- A short shaft that joins two gears inside a painting robot's wrist, one at each end.
- Datum: the outer face of the mitre gear, along the shaft.
- Mitre gear: 0 to 12.5 mm, 15 mm bore.
- Bevel wheel: 51.5 to 64 mm, 15 mm bore.
- Both gears have keyways for 5 × 5 × 12 mm keys. They go on last, from outside, and must come off again.
- Two ball bearings, 15 × 28 × 7 mm, at 13 to 20 mm and 44 to 51 mm; a 0.5 mm shim lies between each and its gear.
- Hardened end washers, 20 mm across, with 4.3 mm holes, are at hand.
- Torque 10.8 N m steady, 20 N m peak, reversing; 84 rpm; in grease.
- 300 a year.

Both gears and both bearings have 15 mm bores, so the ends are 15 mm thick. Between the bearings the shaft is 18 mm. This gives each inner ring a shoulder, and each gear clamps its ring against it through the shim.

At 20 N m each key carries 20 / 0.0075 = 2.7 kN. The keyseat is 3 mm deep at its middle, but on the round shaft its flanks are only 2.57 mm high. Over 12 mm of length, a flank sees 86 MPa. The load reverses with every stroke, so I choose 42CrMo4. Plain torsion in the 15 mm section is only 30 MPa.

The keyseats are open at the shaft's ends. The keys and gears can then slide on after the bearings are in place.

An M4 thread in each end pulls an end washer onto the gear. The shaft is 63.4 mm long and stops 0.3 mm short of both gear faces, so the washers press on the gears and not on the shaft. About 2.5 mm of steel remains between thread and keyseat. The shaft is turned, the keyseats are milled, and both seats are ground in line.

CAD program (OpenSCAD, mm):

```openscad
// Cross shaft, along z. The brief's datum, the mitre gear's outer face, lies at z = 33, and the bevel wheel is toward +z.

$fn = 96;
eps = 0.01;

POINT = tan(20);  // cone of a 140 degree drill
SHIM = 0.5;

// the cross shaft's two bearings, and their lower faces
CROSS_BEARING = [15, 28, 7];
CROSS_BEARINGS = [46, 77];
CROSS_R = CROSS_BEARING[0] / 2;
CROSS_LAND = [CROSS_BEARINGS[0] + CROSS_BEARING[2], CROSS_BEARINGS[1]];
LAND_R = 9;
HUB_TOP = CROSS_BEARINGS[1] + CROSS_BEARING[2];

// the outer faces of the cross shaft's two gears
MITRE_END = 33;
WHEEL_END = 97;
END_WASHER = 2.5;
SHAFT_ENDS = [MITRE_END + 0.3, WHEEL_END - 0.3];
CHAMFER = 0.4;

// end screws, M4 x 10
BOLT_SIZE = 4;
BOLT_LENGTH = 10;
PITCH = 0.7;
GRIP = SHAFT_ENDS[0] - (MITRE_END - END_WASHER);
THREAD = ceil(BOLT_LENGTH - GRIP + 1.5 * PITCH);
DRILLED = THREAD + ceil(2 * PITCH);

CROSS_SHIMS = [CROSS_BEARINGS[0] - SHIM, HUB_TOP];
CROSS_KEY = 5;
KEY_HIGH = 2;  // DIN 6885: what the key stands above its shaft
KEY_FLOOR = CROSS_R + KEY_HIGH - CROSS_KEY;

module shaft() {
    rotate_extrude()
        polygon([
            [0, SHAFT_ENDS[0]],
            [CROSS_R - CHAMFER, SHAFT_ENDS[0]],
            [CROSS_R, SHAFT_ENDS[0] + CHAMFER],
            [CROSS_R, CROSS_LAND[0]],
            [LAND_R, CROSS_LAND[0]],
            [LAND_R, CROSS_LAND[1]],
            [CROSS_R, CROSS_LAND[1]],
            [CROSS_R, SHAFT_ENDS[1] - CHAMFER],
            [CROSS_R - CHAMFER, SHAFT_ENDS[1]],
            [0, SHAFT_ENDS[1]]
        ]);
}

// A keyseat on the +x side, with round ends at z0 and z1.
module keyseat(z0, z1) {
    rotate([90, 0, 90])
        translate([0, 0, KEY_FLOOR])
            linear_extrude(CROSS_R + 1 - KEY_FLOOR)
                hull()
                    for (z = [z0 + CROSS_KEY / 2, z1 - CROSS_KEY / 2])
                        translate([0, z]) circle(d = CROSS_KEY);
}

// A tapped hole down from z = 0, with its drill point.
module tapped() {
    r = BOLT_SIZE / 2;
    core = (BOLT_SIZE - PITCH) / 2;
    rotate_extrude()
        polygon([
            [0, eps],
            [r, eps],
            [r, -THREAD],
            [core, -THREAD],
            [core, -DRILLED],
            [0, -DRILLED - core * POINT]
        ]);
}

difference() {
    shaft();

    // open at the shaft's ends
    keyseat(MITRE_END - 3, CROSS_SHIMS[0] + CROSS_KEY / 2);
    keyseat(CROSS_SHIMS[1] + SHIM - CROSS_KEY / 2, WHEEL_END + 3);

    translate([0, 0, SHAFT_ENDS[0]]) rotate([180, 0, 0]) tapped();
    translate([0, 0, SHAFT_ENDS[1]]) tapped();
}
```
